- Needed: 20 a year, for the dry side of a wheeled vehicle's hull.
- Job: hold two studs whose riders lift the upper runs of two chains and take up their slack.
- Datum: the middle axle's axis; outboard distances from the line of the floor screws.
- Floor: M4 threads 21 mm fore and aft, on pads 22 mm below the axis.
- Studs: 10 mm, tapped M5, seated 4 mm outboard, 40 mm fore and aft. Each is set anywhere from 10.5 to 24.5 mm above the axis, and 2 mm lower for closing the chain.
- The axle's end cap, 24 mm across, begins 5 mm outboard.
- Load: up to 290 N down on each stud, as far as 19.4 mm from its seat.

Two studs at independent heights ask for two posts; one foot keeps them in line. The result is a U of 6061, milled with its slots in one set-up and faced to 8 mm. Centred on the floor screws, that puts the studs' seat 4 mm outboard and leaves 1 mm to the axle's cap.

Each post is 12 mm wide with a 5.5 mm slot for an M5 screw. The slot's centres run from 8.5 to 24.5 mm above the axis, which includes the 2 mm for closing the chain.

The load bends the post sideways: 290 N x 23.4 mm on two strips of 3.25 x 8 mm gives about 98 MPa, well below the 276 MPa yield.

The foot is a bar 10 mm high between the posts. Its screws stand in the open middle of the U, where a key reaches them from above.

The part in CadQuery (millimetres):

```python
"""Rider bracket. The middle axle's axis is x = y = 0, with x fore and aft and y up; z runs outboard from the inboard face, and the floor screws stand at z = 4."""

import math
import cadquery as cq

CLEARANCE = {2: 2.4, 3: 3.4, 4: 4.5, 5: 5.5, 6: 6.6}
BOSS_TOP = 42
AXLE_Z = 64
CHAIN_PITCH = 8
CHAIN_ROLLER = 5
SPROCKET_TEETH = 18
SPROCKET_R = CHAIN_PITCH / 2 / math.sin(math.pi / SPROCKET_TEETH)
DRIVE_EAR = 10
RIDER_X = 40
RIDER_D = 20
RIDER_LIFT = 14
RIDER_POST = 12
RIDER_PLATE = 8
RIDER_FEET = 21
RIDER_Z = SPROCKET_R - (CHAIN_ROLLER + RIDER_D) / 2


foot, top, inner, outer = BOSS_TOP - AXLE_Z, RIDER_Z + RIDER_LIFT + 6, RIDER_X - RIDER_POST / 2, RIDER_X + RIDER_POST / 2
half = [(outer, foot), (outer, top), (inner, top), (inner, foot + DRIVE_EAR)]
bracket = (
    cq.Workplane("XY")
    .polyline(half + [(-x, y) for x, y in half[::-1]])
    .close()
    .extrude(RIDER_PLATE)
)
bracket = bracket.edges("|Z and (not <Y) and (not >Y)").fillet(5.2)
bracket = bracket.edges("|Z and >Y").fillet(5)

# the slots begin 2 low, for closing the chain
bracket = (
    bracket.copyWorkplane(cq.Workplane("XY"))
    .pushPoints([(side * RIDER_X, RIDER_Z + RIDER_LIFT / 2 - 1) for side in (-1, 1)])
    .slot2D(RIDER_LIFT + 2 + CLEARANCE[5], CLEARANCE[5], 90)
    .cutBlind(RIDER_PLATE)
)

bracket = (
    bracket.copyWorkplane(cq.Workplane("XZ", origin=(0, foot, RIDER_PLATE / 2)))
    .pushPoints([(side * RIDER_FEET, 0) for side in (-1, 1)])
    .hole(CLEARANCE[4], DRIVE_EAR)
)

result = bracket
```
